A rod moves the shift fork of a model truck's two-speed gearbox by 4.2 mm. We build 200 a year.

Positions are in mm from the case's joint, in low gear; for high gear the rod goes to −4.2. It slides in two 5 mm bores in the aluminium case walls, from −12 to −6.5 and from 6 to 11.5. The fork's hub sits between them, from −1.5 to 5.55. It has a 5 mm bore and must stay fast.

Outside the case the servo moves a slider, centred at 30.6, with a 2.5 mm bore. The slider floats on the rod between two springs and may move 2 mm each way before it meets a stop. Each spring is 3.6 mm across, 2.8 mm inside and 10 mm long, and starts 3 mm from the slider's centre. The far spring bears on a DIN 6799 clip of size 1.9. The springs put less than 5 N on the rod. If the rod sticks, the slider meets its stop and the servo pushes with up to 22 N (2.2 kg cm on a 10 mm horn). The outer end is exposed to spray.

Even the servo's 22 N pulls with only 8 N/mm² on the smallest section, the 1.9 mm groove, so the rod's diameters come from its neighbours. Spray reaches the outer end, so I turn it from stainless 303, which needs no coating on the sliding fits.

It runs in the case at 4.95 mm. Between −1.5 and 5.55 it is 5.025 mm thick and holds the fork by a press fit. That zone must never enter a bore. In low gear it ends 0.45 mm short of the front wall, and in high gear 0.8 mm short of the rear one.

At 17.6 the rod steps down to a 2.45 mm stem. The shoulder carries the first spring and also stops the slider. It stays outside the case even in high gear, at 13.4. The clip's groove, 1.9 mm across, begins at 43.55, so the second spring has the same 10 mm. The stem goes on for 1.5 mm behind the groove to back the clip.

The rear end starts at −9, which leaves 2.5 mm in its bore in low gear.

The part in CadQuery (millimetres):

```python
"""Shift rod."""

import cadquery as cq

RUN = 0.05
LEAD = 0.3
CASE_Y = 308
SHIFT_TRAVEL = 4.2
SHIFT_SERVO_Y = 336.5


def stepped(start, *steps, lead=LEAD):
    """The profile of a shaft: steps of (diameter, z where it ends), with a lead-in at its end and at its heel."""
    corners, z = [], start
    for d, end in steps:
        corners += [(d / 2, z), (d / 2, end)]
        z = end
    (r0, z0), (r1, z1) = corners[0], corners[-1]
    corners = [(r0 - lead, z0), (r0, z0 + lead), *corners[1:-1], (r1, z1 - lead), (r1 - lead, z1)]
    return [(0, start), *corners, (0, z)]


SLIDING_FACE = (-1.6, 3.4)
FORK_Z = (SLIDING_FACE[1] + RUN, SLIDING_FACE[1] + 2.2 - RUN)
SHIFT_PIN_Z = SHIFT_SERVO_Y - CASE_Y + SHIFT_TRAVEL / 2
FORK_FIT = 0.025  # within H7/s6
SHIFT_SPRING = (3.6, 0.4, 10)
SLIDER_WEB = 6
STEM_D = 2.5
STEM_HALF = SLIDER_WEB / 2 + SHIFT_SPRING[2]
CLIP = (1.9, 4.5, 0.5)  # a DIN 6799 clip: groove, outside, thickness

# The slider floats on its stem between two springs, one on the shoulder and one on a clip
groove, stem = SHIFT_PIN_Z + STEM_HALF, STEM_D - RUN
profile = stepped(
    -9,
    (5 - RUN, -1.5),
    (5 + FORK_FIT, FORK_Z[1]),
    (5 - RUN, SHIFT_PIN_Z - STEM_HALF),
    (stem, groove - RUN),
    (CLIP[0], groove + CLIP[2]),
    (stem, groove + 2),
)

result = cq.Workplane("XZ").polyline(profile).close().revolve(360, (0, 0, 0), (0, 1, 0))
```
